Close the lower end of a welding positioner's spindle housing, so that grease stays in and grinding dust out. The housing is a 134 mm steel tube; from its end face, its bore has a rebate 103 mm wide and 2.6 deep for an O-ring of 2 mm cord, then continues at 99.97 mm. Just inside, a bearing's rollers and cage turn, about 94 mm across; the bearing's outer ring begins 8.5 mm in. The spindle and its 85 mm locknut stand up to 14 mm out of the tube. Four M6 threads lie on a 58.5 mm radius. The bearings are greased from below through an M6 nipple with 5 mm of thread. There is no load but the grease's pressure. 150 a year.

The cap is a cup with a spigot, turned from S235 bar. The spigot is 99.8 mm across and 6 long: it centres the cap, stops 2.5 mm short of the bearing's outer ring, and leaves 1.6 mm for the 2 mm O-ring, a squeeze of 20%.

The inside is bored to 97 mm, which clears the turning cage by 1.5 mm a side. That leaves the spigot only 1.4 mm of wall, enough since it carries nothing. The bore goes 16 mm below the tube's end, so the spindle has 2 mm to spare.

A 7 mm floor takes the nipple's 5 mm thread in a central M6 hole. Outside, the cap matches the tube's 134 mm, which gives the four 6.6 mm screw holes solid metal through the full 23 mm height.

CAD program (CadQuery, mm):

```python
"""Spindle cap."""

import cadquery as cq

LOWER_BEARING = dict(d=65, D=100, T=23, C=17.5)  # tapered roller bearing 32013
TUBE_NECK_D = 134
CAP_H, CAP_ROOM, CAP_SPIGOT, CAP_BOLTS = 23, (97, 16), 6, (58.5, 4, 45)  # the room clears the lower bearing's cage, to DIN 5418
CLEAR = {4: 4.5, 5: 5.5, 6: 6.6, 8: 9, 10: 11, 12: 13.5, 16: 17.5}

spigot = (
    cq.Workplane("XY")
    .circle((LOWER_BEARING["D"] - 0.2) / 2)
    .extrude(CAP_SPIGOT)
    .faces(">Z")
    .edges()
    .chamfer(0.5)
)
room = cq.Workplane("XY", origin=(0, 0, -CAP_ROOM[1])).circle(CAP_ROOM[0] / 2).extrude(CAP_H)

bolt_r, bolt_count, bolt_start = CAP_BOLTS

cap = (
    cq.Workplane("XY")
    .circle(TUBE_NECK_D / 2)
    .extrude(-CAP_H)
    .edges("%CIRCLE")
    .chamfer(0.5)
    .union(spigot)
    .cut(room)
    .faces("<Z")
    .workplane(origin=(0, 0, 0))
    .hole(6)
    .faces("<Z")
    .workplane(origin=(0, 0, 0))
    .polarArray(bolt_r, bolt_start, 360, bolt_count)
    .hole(CLEAR[6])
)

result = cap
```
